- Holds a 25 mm thin-walled pole (1.2 mm, 6061-T6) against a block on a drone's leg. The pole must slide for trimming when loosened, and stay put when tight.
- The block has half a 25 mm bore. Its face lies 0.5 mm short of the pole's axis.
- Two M4 threads in that face lie 17.5 mm above and below the axis and take screws 25 mm long.
- A knock on the pole's far end puts about 125 N on this joint.
- Along the pole there is room for 26 mm.
- Outdoors, wet with insecticide. 240 a year.

The screws should squeeze the pole and never bottom out face to face. I stop the cap 0.5 mm short of the pole's axis, so a 1 mm gap stays open against the block.

It is milled from 6061-T6 in one profile, 46 mm high and 16 mm long. The length spreads the grip on the thin wall of the pole. The screws set that grip, so they are tightened to 1 N m and no more. Each then pulls with about 1.25 kN, and 2.5 kN over 16 x 25 mm is 6.3 MPa. That puts about 65 MPa into the pole's 1.2 mm wall, roughly a quarter of its yield strength. The knock's 125 N adds only 0.3 MPa. Even at a wet friction of 0.1, cap and block together hold the pole against 500 N along its length. Behind the pole the cap is 4 mm thick.

The 4.5 mm screw holes keep 2.75 mm to the bore and 3.25 mm to the ends. The cap's back lies 16.5 mm from the axis, so a 25 mm screw reaches 8 mm into the block's thread, twice its diameter. The outer corners are rounded to 2.5 mm, and the cap is tumbled and anodised.

The model, in OpenSCAD:

```openscad
// Pole cap.

$fn = 96;

CLEAR_4 = 4.5;
CLAMP_GAP = 1;
BLOCK_H = 46;
BLOCK_SCREW_Z = 17.5;
POLE_CAP_R = 16.5;
POLE_CAP_T = 16;
POLE_D = 25;
CORNER_R = 2.5;
SIDES = [1, -1];
eps = 0.01;

module outline() {
    difference() {
        hull() {
            translate([CLAMP_GAP / 2, -BLOCK_H / 2])
                square([POLE_CAP_R - CLAMP_GAP / 2 - CORNER_R, BLOCK_H]);
            for (s = SIDES)
                translate([POLE_CAP_R - CORNER_R, s * (BLOCK_H / 2 - CORNER_R)])
                    circle(r = CORNER_R);
        }
        circle(d = POLE_D);
    }
}

module cap() {
    difference() {
        rotate([90, 0, 0])
            linear_extrude(height = POLE_CAP_T, center = true)
                outline();
        for (s = SIDES)
            translate([0, 0, s * BLOCK_SCREW_Z])
                rotate([0, 90, 0])
                    cylinder(d = CLEAR_4, h = POLE_CAP_R + eps);
    }
}

cap();
```
